The filler cap of a drone's spray tank needs an air inlet that can be taken off and rinsed in the field.

Mating parts, measured from the top of the cap's central boss:
- The boss is 38 mm across, with an M32 x 2 inside thread from 1.8 to 8 mm down. Above the thread the hole is plain and 32.4 mm wide. The hole is open below.
- A flat gasket, 32.2 x 38 x 1 mm, lies on the boss and should end at 0.8 mm.
- Ribs on the cap, from 32 mm radius outward, end 2 mm below the boss's top.
- A bought rubber umbrella valve, 18 mm across, snaps into a 3.5 mm hole in a plate 2.5 mm thick. It must let air in and hold liquid back.

The pumps draw 16 L/min, and the openings should cost under 1 mbar at that flow. The knob is turned with a wet glove. It meets pesticide and sunlight. Yearly need: 40,000.

Grip first: the knob is 60 mm across with ten scallops 2.2 mm deep, which a wet glove can turn. That is still inside the cap's ribs. Its rim is 8 mm high.

The top is hollowed from below to the 2.5 mm that the valve needs. The valve's stem fills the middle hole, and six more of 3.5 mm lie under its umbrella. Together they give 58 mm², so 16 L/min passes at 4.6 m/s and costs about 0.4 mbar.

A threaded spigot reaches 9 mm down and uses the cap's whole thread, about three turns. A shoulder 37 mm across presses the gasket before the thread runs out.

Glass-filled polypropylene resists the liquid. Sunlight would make a plain grade brittle, so it must be a black, UV-stabilised one. Both faces open along the axis, so the mould has two plain halves. The thread is cut on a lathe afterwards.

CAD program (build123d, mm):

```python
"""Vent knob. Its shoulder is z = 0, which lies 0.8 above the top of the cap's boss once the gasket is pressed; z points up."""

from math import cos, radians, sin
from build123d import *

ADD = Mode.ADD
CUT = Mode.SUBTRACT
HERE = Location()


def ring_of(radius, count, first=0):
    return [(radius * cos(a), radius * sin(a)) for a in (radians(first + 360 * k / count) for k in range(count))]


PORT_D = 32


def outline(*corners):
    """A sketch through corners (x, y) or (x, y, radius)."""
    with BuildSketch() as sketch:
        area = sum(a[0] * b[1] - a[1] * b[0] for a, b in zip(corners, corners[1:] + corners[:1]))
        Polygon(*[c[:2] for c in corners[::1 if area > 0 else -1]], align=None)
        for x, y, radius in (c for c in corners if len(c) > 2 and c[2]):
            fillet(sketch.vertices().sort_by_distance((x, y, 0))[0], radius)
    return sketch.face()


def disc(d, x=0, y=0):
    with BuildSketch() as sketch, Locations((x, y)):
        Circle(d / 2)
    return sketch.face()


def lobed(d, count, scallop, depth):
    """The outline of a hand grip: a circle with round scallops."""
    with BuildSketch() as sketch:
        Circle(d / 2)
        with PolarLocations(d / 2 + scallop / 2 - depth, count):
            Circle(scallop / 2, mode=CUT)
    return sketch.face()


def lift(point, axis, level):
    """A sketch point at a level along an axis. Sketches read (y, z) along x, (x, z) along y and (x, y) along z."""
    a, b = point
    return Vector({"x": (level, a, b), "y": (a, level, b), "z": (a, b, level)}[axis])


def prism(sketch, start, stop, taper=0, axis="z"):
    """A sketch extruded from start to stop, narrowing by its draft as it goes."""
    plane = {"x": Plane.YZ.offset(start), "y": Plane.XZ.offset(-start), "z": Plane.XY.offset(start)}[axis]
    way = lift((0, 0), axis, stop - start)
    solid = Solid.extrude(plane.location * sketch, way)
    if taper:
        sides = [f for f in solid.faces() if abs(f.normal_at().dot(way.normalized())) < 0.01]
        solid = solid.draft(sides, Plane(plane.origin, z_dir=way), taper)
    return solid


def pad(sketch, start, stop, taper=0, axis="z", mode=ADD, at=(HERE,)):
    solid = prism(sketch, start, stop, taper, axis)
    add([place * solid for place in at], mode=mode)


def pegs(d, start, stop, spots=((0, 0),), taper=0, axis="z", mode=ADD):
    """Round bosses, or cored holes, of diameter d at their start."""
    pad(disc(d), start, stop, taper, axis, mode, [Pos(lift(s, axis, 0)) for s in spots])


def turned(*profile, at=(HERE,), mode=ADD):
    """A profile (radius, z) revolved about the z of each frame."""
    solid = Solid.revolve(Plane.XZ.location * outline(*profile), 360, Axis.Z)
    add([place * solid for place in at], mode=mode)


with BuildPart() as knob:
    pad(lobed(60, 10, 12, 2.2), 0, 8, 3)
    pad(disc(49), 0, 5.5, 3, mode=CUT)
    turned((13.5, 6), (13.7, -9), (PORT_D / 2 - 0.09, -9), (PORT_D / 2, 0), (18.5, 0), (18.6, 6))
    pegs(3.5, 5, 8, [(0, 0), *ring_of(5.5, 6)], mode=CUT)  # air comes in as fast as the pumps draw: 16 L/min at 0.4 mbar

result = knob.part
```
